- Couples the exchangeable neck of a robot welding torch to the torch body.
- Datum: the body's shoulder, z = 0, z toward the nozzle.
- Body: a nose 19.96 mm in diameter and 21 mm long, with a countersunk hole at z = 12 into which a set screw's tip must reach.
- Neck: an insulating cone with a 19.9 mm spigot from z = 23 to 39 and a 28 mm shoulder at z = 39. It stays in the sleeve for good, held by a 6 mm cross pin at z = 33.5, opposite the set screw.
- The neck is changed now and then, and must return to the same angle and depth.
- A side knock of up to 250 N at z = 184.
- Spatter and heat. 60 a year.

Two spigots of nearly the same size meet here, so one straight 20 mm bore through a 39 mm tube serves both, and both ends are faced square as stops.

An M6 thread at z = 12 takes the set screw that finds the hole in the nose. It is worked at every change of neck, so I want steel threads and enough of them. A wall of 5 mm gives five turns of M6 and makes the outside 30 mm. 303 turns and taps well and resists spatter and rust without a coating.

The knock bends the sleeve with 250 N × 172 mm = 43 N·m at the threaded hole, its weakest section, which is about 26 MPa. The pin's hole is drilled and reamed only when the cone and neck are in place, so that it fixes the neck's true position. The outer edges have 1 mm chamfers, and 0.5 mm chamfers lead the spigots in.

The part in CadQuery (millimetres):

```python
"""Torch sleeve. z runs toward the nozzle from the robot's tool flange: the body's shoulder, z = 0 in the brief, is at z = 216 here."""

import cadquery as cq

LEAD_IN = 0.5
SLEEVE_Z = 216
SLEEVE_R = 15
SLEEVE_BORE_R = 10
CONE_Z = 255
SET_SCREW_D, SET_SCREW_L = 6, 8
SET_SCREW_Z = SLEEVE_Z + 12
NECK_PIN_D = 6
NECK_PIN_L = 9
NECK_PIN_Z = 249.5


def neck_pin_holes():
    """Through sleeve and cone, and blind into the stem. The jig holds the neck by its tip holder and its set screw's hole, so every neck has the same tool point"""
    return (
        cq.Workplane("XZ", origin=(0, SLEEVE_R, NECK_PIN_Z))
        .circle(NECK_PIN_D / 2)
        .extrude(NECK_PIN_L + LEAD_IN)
    )


def torch_sleeve_holes():
    return (
        cq.Workplane("XZ", origin=(0, -SLEEVE_R, SET_SCREW_Z))
        .circle(SET_SCREW_D / 2)
        .extrude(-SET_SCREW_L)
    )


sleeve = (
    cq.Workplane("XY", origin=(0, 0, SLEEVE_Z))
    .circle(SLEEVE_R)
    .circle(SLEEVE_BORE_R)
    .extrude(CONE_Z - SLEEVE_Z)
    .edges("%CIRCLE")
    .edges(cq.selectors.RadiusNthSelector(0))
    .chamfer(LEAD_IN)
    .edges("%CIRCLE")
    .edges(cq.selectors.RadiusNthSelector(-1))
    .chamfer(1)
    .cut(torch_sleeve_holes())
    .cut(neck_pin_holes())
)

result = sleeve
```
